Base plate of a 63 kg indoor robot; 500 a year. Datum: robot's axis and floor, front −y, mm.

- Top face 43.4 up; bumper rail round the edge, inner radius 243.3, ±100° from the front.
- Wheels Ø150 × 44 at x ±190, brake cups Ø98 out to x ±228, axle clamps 16 × 50 at x ±152.5: all leave downward.
- Battery 168 × 200, central, leaves downward; lead behind.
- Castors sweep radius 44 at (±120, −150), (±100, 175), (0, −192), 300 N each. Bracket screws M4, 116 × 20, turned ±60° in front, ∓30° behind, 0° at the nose.
- M6: (±144, ±39 and ±58); pairs 20 apart at radius 219, ±56° and ±124°.
- M4: 192 × 150 and 192 × 90, central.
- Speaker (0, 180), M3, 58 apart.
- Drains Ø10: (−50, −148), (113, 80).
- Bumper lead at 12°.
- Rear shell screws M4: 57 up, radius 246.7, 170° and 190°.

Nearly everything bolts to this plate, and wheels, battery and castors all have to pass through it. It is laser-cut from 4.76 mm S235, which puts every opening and hole in one program. That thickness gives an M4 thread nearly seven turns, so castor brackets, shelf and battery tray screw straight into it without loose nuts.

The wheel openings are 52 × 154 mm, with further cut-outs for clamp and brake cup, so a complete wheel drops out. Between battery bay and wheel opening 78 mm of plate remains, and carries the drive brackets' feet; beside the clamp it narrows to 52 mm.

The castor wells are 92 mm across. The front ones keep a 5 mm rim. The rear ones would reach radius 247.6, beyond the plate's 243.2, so they are left open to the edge.

The bumper rail stops short of the back. Two tabs, 22 mm wide, are bent up there between reliefs and take the rear shell's last two screws.

Hands lift the robot by the plate's lower edges, and the laser leaves these sharp enough to cut fingers. A 0.3 mm chamfer therefore breaks them, round the outline and the openings. The program cuts it before it forms the tabs; the lower edges of tabs and reliefs are filed to match, before bending. The bumper rail hangs 7.7 mm below the plate, so hands meet its lower edges too: its designer is asked for the same 0.3 mm chamfer there.

The part in FreeCAD (millimetres):

```python
"""Bottom plate."""

import math
import FreeCAD as App
import Part
from FreeCAD import Vector

HEAVY = 4.76
PLATE = 3.42
CLEAR = {3: 3.4, 4: 4.5, 5: 5.5, 6: 6.6, 8: 9.2, 10: 10.5}
SHELL_Z0 = 40
RIM_SCREW_Z = 57
TABS_AT = (170, 190)
POSTS_AT = (-56, 56, 124, 236)
FLOOR_TOP, FLOOR_R, TAB_R, TAB_W, TAB_TOP = SHELL_Z0 + PLATE, 243.2, 246.7, 22, 68
FLOOR_Z = FLOOR_TOP - HEAVY
EDGE_BREAK = 0.3  # chamfer on the lower edges, where hands lift the robot
BUMPER_LEAD_AT = 12
BUMPER_NOTCH = (28, 10)
FRONT_CASTOR, REAR_CASTOR, NOSE_CASTOR_Y, WELL_D = (120, -150), (100, 175), -192, 92
HAT_HOLES = (116, 20)
FRONT_HAT_TURN = 60
REAR_HAT_TURN = 30
POST_SCREW_R = 219
POST_HOLES = 20
DECK_DRAINS = [(-50, -148), (113, 80)]
DRAIN_SPIGOT = (10, 8)
SPEAKER_XY, SPEAKER_HOLES = (0, 180), 58
TRACK, WHEEL_D, WHEEL_W = 380, 150, 44
BRAKE_ROOM = 16
CUP_D = 98
SLIDE_X = 152.5
CLAMP_L = 50
FOOT_HOLE_X = 144
FOOT_HOLES_Y = (-58, -39, 39, 58)
BATTERY_Y = 0
BAY_W = 171
BAY_L = 208
BAY_NOTCH = (52, 26)
TRAY_HOLES = (192, 90)
WING_HOLES = (192, 150)


def sind(a):
    return math.sin(math.radians(a))


def cosd(a):
    return math.cos(math.radians(a))


def polar(a, r):
    """x and y at a degrees from the front, toward +x."""
    return r * sind(a), -r * cosd(a)


def turned(x, y, z, a):
    """A level place, turned by a degrees."""
    return App.Placement(Vector(x, y, z), App.Rotation(Vector(0, 0, 1), a))


def level(a, r, z):
    """A level place, turned with its x along the circle."""
    return turned(*polar(a, r), z, a)


def grid(size, centre=(0, 0)):
    return [(centre[0] + i * size[0] / 2, centre[1] + j * size[1] / 2) for j in (-1, 1) for i in (-1, 1)]


def bent(root, r, z, tip, t):
    """The section of a sheet bent upward, in the XZ plane, with its outer face at r."""
    x, h = r - 2 * t, z + 2 * t  # centre of the bend

    def p(px, pz):
        return Vector(px, 0, pz)

    def bend(radius):
        return p(x + radius * sind(45), h - radius * cosd(45))

    edges = [
        Part.LineSegment(p(root, z), p(x, z)),
        Part.Arc(p(x, z), bend(2 * t), p(r, h)),
        Part.LineSegment(p(r, h), p(r, tip)),
        Part.LineSegment(p(r, tip), p(r - t, tip)),
        Part.LineSegment(p(r - t, tip), p(r - t, h)),
        Part.Arc(p(r - t, h), bend(t), p(x, z + t)),
        Part.LineSegment(p(x, z + t), p(root, z + t)),
        Part.LineSegment(p(root, z + t), p(root, z)),
    ]
    return Part.Face(Part.Wire([e.toShape() for e in edges]))


def through(d, points, long=12):
    """Cutters for holes of diameter d through the floor."""
    return [Part.makeCylinder(d / 2, long, Vector(x, y, FLOOR_Z - long / 2)) for x, y in points]


def window(width, length, radius, x, y, long=12):
    """Cutter for a rectangular opening with round corners."""
    box = Part.makeBox(width, length, long, Vector(x - width / 2, y - length / 2, FLOOR_Z - long / 2))
    return box.makeFillet(radius, [e for e in box.Edges if e.BoundBox.ZLength > long / 2])


def slot(length, width, place, long=12):
    """Cutter for a slot that runs along the y of place."""
    r, h = width / 2, length / 2 - width / 2
    z = FLOOR_Z - long / 2
    edges = [
        Part.LineSegment(Vector(r, -h, z), Vector(r, h, z)),
        Part.Arc(Vector(r, h, z), Vector(0, h + r, z), Vector(-r, h, z)),
        Part.LineSegment(Vector(-r, h, z), Vector(-r, -h, z)),
        Part.Arc(Vector(-r, -h, z), Vector(0, -h - r, z), Vector(r, -h, z)),
    ]
    face = Part.Face(Part.Wire([e.toShape() for e in edges]))
    return face.extrude(Vector(0, 0, long)).transformed(place.toMatrix())


def behind(place, x, y):
    p = place.multVec(Vector(x, y, 0))
    return p.x, p.y


CASTOR_XY = [*[(s * x, y) for x, y in (FRONT_CASTOR, REAR_CASTOR) for s in (-1, 1)], (0, NOSE_CASTOR_Y)]
HATS = [turned(x, y, 0, math.copysign(REAR_HAT_TURN if y > 0 else FRONT_HAT_TURN, -x * y) if x else 0) for x, y in CASTOR_XY]
HAT_SCREWS = [behind(hat, x, y) for hat in HATS for x, y in grid(HAT_HOLES)]
POST_SCREWS = [behind(level(a, POST_SCREW_R, 0), s * POST_HOLES / 2, 0) for a in POSTS_AT for s in (-1, 1)]
FOOT_SCREWS = [(s * FOOT_HOLE_X, y) for s in (-1, 1) for y in FOOT_HOLES_Y]
WING_SCREWS, TRAY_SCREWS = grid(WING_HOLES, (0, BATTERY_Y)), grid(TRAY_HOLES, (0, BATTERY_Y))
SPEAKER_SCREWS = [(SPEAKER_XY[0] + s * SPEAKER_HOLES / 2, SPEAKER_XY[1]) for s in (-1, 1)]


def add_tabs(plate, angles, r, width, z, tip, t):
    """Tabs bent from the edge of a round plate, each between two reliefs, with their outer face at r."""
    root = r - 3 * t
    gap = width + 2 * t + 1
    for a in angles:
        relief = Part.makeBox(gap, 40, 3 * t, Vector(-gap / 2, -20, -1.5 * t))
        plate = plate.cut(relief.transformed(level(a, root + 20, z).toMatrix()))
        tab = bent(root - 1, r, z, tip, t).extrude(Vector(0, width, 0))
        tab.translate(Vector(0, -width / 2, 0))
        tab.rotate(Vector(0, 0, 0), Vector(0, 0, 1), a - 90)
        plate = plate.fuse(tab).removeSplitter()
    return plate


plate = Part.makeCylinder(FLOOR_R, HEAVY, Vector(0, 0, FLOOR_Z))
plate.rotate(Vector(0, 0, 0), Vector(0, 0, 1), BUMPER_LEAD_AT - 90)  # the seam falls in the bumper notch

openings = []
for s in (-1, 1):
    openings.append(window(WHEEL_W + 8, WHEEL_D + 4, 5, s * TRACK / 2, 0))
    # wheel, axle and clamp come out downward
    openings.append(window(40, CLAMP_L + 6, 5, s * (SLIDE_X + 5), 0))
    # for the brake's cup
    openings.append(window(2 * (BRAKE_ROOM + 3), CUP_D + 4, 8, s * (TRACK + WHEEL_W) / 2, 0))
openings.append(window(BAY_W, BAY_L, 4, 0, BATTERY_Y))
openings.append(slot(*BAY_NOTCH, turned(0, BATTERY_Y + BAY_L / 2, 0, 0)))
openings += through(WELL_D, CASTOR_XY[:2] + CASTOR_XY[4:])
for hat in HATS[2:4]:  # the rear wells are open to the edge
    openings.append(slot(2 * WELL_D, WELL_D, hat * turned(0, WELL_D / 2, 0, 0)))
openings += through(7, [(SPEAKER_XY[0] + 11 * i, SPEAKER_XY[1] + 11 * j) for i in (-1, 0, 1) for j in (-1, 0, 1)])
openings += through(DRAIN_SPIGOT[0] + 0.6, DECK_DRAINS)
openings.append(slot(*BUMPER_NOTCH, level(BUMPER_LEAD_AT, FLOOR_R, 0)))
for opening in openings:
    plate = plate.cut(opening)
plate = plate.removeSplitter()

# tabs and reliefs are filed to match
plate = plate.makeChamfer(EDGE_BREAK, [e for e in plate.Edges if e.BoundBox.ZMax < FLOOR_Z + 0.1])
plate = add_tabs(plate, TABS_AT, TAB_R, TAB_W, FLOOR_Z, TAB_TOP, HEAVY)

holes = [Part.makeCylinder(2, 12, Vector(*polar(a, TAB_R - 6), RIM_SCREW_Z), Vector(*polar(a, 1), 0)) for a in TABS_AT]
holes += through(3, SPEAKER_SCREWS)
holes += through(4, HAT_SCREWS + WING_SCREWS + TRAY_SCREWS)
holes += through(CLEAR[6], POST_SCREWS + FOOT_SCREWS)
plate = plate.cut(holes)

result = plate
Part.show(result)
```
